This base carries a servo motor's optical encoder on the rear wall of the brake housing. Heights in mm from that wall; 20,000 a year.

- A boss, 32.96 across, stands 3 high and centres the base. Inside it, spring washers 23 to 27.6 across push rearward with 110 N and need a stop at 3.3.
- A 12 mm shaft turns through the middle.
- The wall has M2.5 threads on a 41.5 circle at 90, 210 and 330 degrees, inside a rim of 49.5 bore.
- Detector board: 1 thick, underside at 6.5, centred by its 17 mm hole, held by M2 x 4 screws at x ±11.4. Solder stubs stand 0.5 below it, 18 from the axis.
- Dust ring: 45 across, foot at 5, with 1.4 mm pegs 21.6 from the axis at 20 and 160 degrees, and M2.5 screws at x ±20.

The detector must sit true to the shaft, so this is a turned part, in 6061-T6 bar. Rim and board seat are cut in one clamping; held on that rim, the part gets the 33 mm recess that fits the boss. The 49 mm rim stays clear of the housing, so only the boss centres it.

The recess is 3.3 mm deep and its floor stops the washers. A 13 mm bore leaves 0.5 mm round the shaft.

The plate is 5 mm thick. A step 27 mm across lifts the board by 1.5 mm, which keeps its solder stubs off the metal, and a 16.8 mm collar centres it. Under the board's screws 3.2 mm of metal remains: they engage 3 mm and end short of the washers.

Three counterbores, 2.8 deep, sink the holding screws' heads below the dust ring's foot. The ring's pegs get 1.6 mm holes.

CAD program (build123d, mm):

```python
"""Encoder base."""

import math
from build123d import *

LEAD_IN = 0.5
M25_CLEAR, M25_HEAD_BORE = 2.7, 4.8
PEG_HOLE = 1.6
BRAKE_BOSS_D = 33
BODY_PCD = 41.5
GUIDE_ANGLE = 30
BASE_RECESS = 3.3
BASE_D, BASE_T, BASE_HOLE, BASE_SINK = 49, 5, 13, 2.8
DAIS_D, DAIS_H, LOCATOR_D, LOCATOR_H = 27, 1.5, 17, 0.8  # the detector board's seat
DETECTOR_SCREW_X = 11.4
RING_D = 45
RING_WALL = 1.8
RING_SCREW_X = 20
RING_PEG_ANGLES = (20, 160)


def polar(radius, angle):
    return radius * math.cos(math.radians(angle)), radius * math.sin(math.radians(angle))


def circle_of(diameter, count, start=0):
    return [polar(diameter / 2, start + 360 * k / count) for k in range(count)]


BASE_HOLES = circle_of(BODY_PCD, 3, GUIDE_ANGLE + 60)
RING_HOLES = circle_of(2 * RING_SCREW_X, 2)
RING_PEGS = [polar((RING_D - RING_WALL) / 2, angle) for angle in RING_PEG_ANGLES]
DETECTOR_HOLES = circle_of(2 * DETECTOR_SCREW_X, 2)


def section(profile):
    """Half a section through the axis, to be revolved."""
    with BuildSketch(Plane.XZ) as half:
        Polygon(*[(p[0] / 2, p[1]) for p in profile], align=None)
        for d, z, radius in (p for p in profile if len(p) == 3):
            fillet(half.vertices().sort_by_distance((d / 2, z, 0))[0], radius)
    return half.sketch


def mouth(bore, face, way, edge=LEAD_IN):
    """The lead-in of a bore that starts at that face."""
    return [(bore + 2 * edge, face), (bore, face + way * edge)]


def shaft_step(d, z, way, edge=0.3):
    """The chamfered start of a diameter at z; it runs on that way."""
    return [(d - 2 * edge, z), (d, z + way * edge)][::way]


BASE_TOP = BASE_T + DAIS_H + LOCATOR_H
BASE_INSIDE = [*mouth(BRAKE_BOSS_D, 0, 1, 0.3), (BRAKE_BOSS_D, BASE_RECESS), (BASE_HOLE, BASE_RECESS)]
BASE_OUTSIDE = [*shaft_step(BASE_D, 0, 1, LEAD_IN), *shaft_step(BASE_D, BASE_T, -1), (DAIS_D, BASE_T), (DAIS_D, BASE_T + DAIS_H),
                (LOCATOR_D - 0.2, BASE_T + DAIS_H), *shaft_step(LOCATOR_D - 0.2, BASE_TOP, -1)]

with BuildPart() as base:
    revolve(section([*BASE_INSIDE[::-1], *BASE_OUTSIDE, (BASE_HOLE, BASE_TOP)]))
    with Locations(*[(x, y, BASE_T) for x, y in BASE_HOLES]):
        CounterBoreHole(M25_CLEAR / 2, M25_HEAD_BORE / 2, BASE_SINK)
    for places, d in ((RING_HOLES, 2.5), (DETECTOR_HOLES, 2), (RING_PEGS, PEG_HOLE)):
        with Locations(*places):
            Hole(d / 2)

result = base.part
```
